Double-acting piston for a clamp cylinder of 50.8 mm bore, 67 mm stroke, 7 bar in use and 9 bar at proof.

It screws onto a rod with a 7/16-20 stud, 15 mm long, and a 15.84 mm shoulder, at 20 N m, which must not need a grip on its rim. No air may leak along the thread. It carries two bought U-cups, 44.45 mm inside and 3.2 mm wide, and a wear strip 2.5 mm wide and 1.55 mm thick.

An end-of-stroke switch may be fitted in either end cap. It looks at the axis 11 mm beyond the cap's inner face, inside a round room 24 mm across and 15 mm deep, and must see metal when the piston stops: 0.5 mm short of the front cap, 1 mm short of the rear. Allow for 2,000 a year.

The piston runs on its wear strip, not on metal, so 6061-T6 aluminium serves and turns quickly from bar. Rim, grooves, pilot and thread are cut in one chucking to run true.

The rim is 50.4 mm across, 0.2 mm clear of the bore, and 17 mm wide. The strip sits in the middle, with a cup groove of 44.45 x 3.9 mm on each side. The outer lands are only 47.4 mm across, so air gets under the cups' lips.

A hub of 20 mm, 14 mm long, stands on each face. At the stops it reaches 13.5 and 13 mm into the caps, past the switch at 11 mm, with 2 mm of air round it. The front hub also holds most of the thread. The thread is blind, so nothing leaks through it. The rear hub has a broached 10 mm hexagon socket for tightening. A 15.88 mm pilot, 1.5 mm deep, centres the rod.

The model, in CadQuery:

```python
"""Piston."""

import math
import cadquery as cq

ROD_THREAD = (11.11, 1.27)  # 7/16-20 UNF
LEAD_IN = 0.5
BORE = 50.8
PISTON_D = 50.4
PISTON_T = 17
PISTON_PILOT = 1.5
CUP_GROOVE_D = 44.45
CUP_GROOVE_W = 3.9
CUP_LAND = 1.8
CUP_LAND_D = 47.4
BAND_GROOVE_D = 47.7
BAND_GROOVE_W = 2.7
TARGET_D, TARGET_L = 20, 14  # a hub on each side comes under the cap's switch port at the end of the stroke
PISTON_TAP, PISTON_DRILL, PISTON_KEY, PISTON_KEY_L, PISTON_KEY_DRILL = 17.5, 21.5, 10, 10, 13  # the rear hub takes a 10 mm hexagon key
ROD_SEAT_D = 15.88


def turned(section):
    """The solid of a half section [(radius, z), ...] about z."""
    return cq.Workplane("XZ").polyline(section).close().revolve(360, (0, 0, 0), (0, 1, 0))


def drilled(d, deep, thread=None, tapped=0, mouth=0, point=140):
    """What a drill, a tap or reamer, and a countersink take away, from z = 0 downward."""
    top = (thread[0] if thread else d) / 2
    section = [(0, 0)] + ([(mouth / 2, 0), (top, top - mouth / 2)] if mouth else [(top, 0)])
    if thread:
        section += [(top, -tapped)] + ([(d / 2, -tapped)] if tapped < deep else [])
    if tapped < deep:
        section += [(d / 2, -deep)]
    return turned(section + [(0, -deep - d / 2 / math.tan(math.radians(point / 2)))])


def tapped_hole(thread, tapped, deep, lead_in=LEAD_IN):
    return drilled(round((thread[0] - thread[1]) * 20) / 20, deep, thread, tapped, thread[0] + 2 * lead_in if lead_in else 0)


def piston_grooves():
    """Diameter, from and width of the two cup grooves and the band groove."""
    return [(CUP_GROOVE_D, CUP_LAND, CUP_GROOVE_W), (BAND_GROOVE_D, (PISTON_T - BAND_GROOVE_W) / 2, BAND_GROOVE_W), (CUP_GROOVE_D, PISTON_T - CUP_LAND - CUP_GROOVE_W, CUP_GROOVE_W)]


def ring(inner_d, outer_d, z, width):
    return cq.Workplane("XY", origin=(0, 0, z)).circle(outer_d / 2).circle(inner_d / 2).extrude(width)


def hexagon_key(across_flats, deep):
    return cq.Workplane("XY").polygon(6, across_flats / math.cos(math.radians(30))).extrude(-deep)


hub, pilot, front, rear = TARGET_D / 2, ROD_SEAT_D / 2, -TARGET_L, PISTON_T + TARGET_L

piston = cq.Workplane("XY").circle(CUP_LAND_D / 2).extrude(PISTON_T).edges("%CIRCLE").chamfer(LEAD_IN)
piston = piston.union(ring(CUP_GROOVE_D, PISTON_D, CUP_LAND, PISTON_T - 2 * CUP_LAND))
for d, z, width in piston_grooves():
    piston = piston.cut(ring(d, BORE, z, width))
piston = piston.union(turned([
    (0, front + PISTON_PILOT), (pilot, front + PISTON_PILOT), (pilot, front + LEAD_IN), (pilot + LEAD_IN, front), (hub - LEAD_IN, front), (hub, front + LEAD_IN),
    (hub, rear - LEAD_IN), (hub - LEAD_IN, rear), (0, rear),
]))
piston = piston.cut(
    tapped_hole(ROD_THREAD, PISTON_TAP, PISTON_DRILL, 0)
    .rotate((0, 0, 0), (1, 0, 0), 180)
    .translate((0, 0, front + PISTON_PILOT))
)
piston = piston.cut(drilled(PISTON_KEY, PISTON_KEY_DRILL, mouth=PISTON_KEY + 4 * LEAD_IN).translate((0, 0, rear)))
piston = piston.cut(hexagon_key(PISTON_KEY, PISTON_KEY_L).translate((0, 0, rear)))

result = piston
```
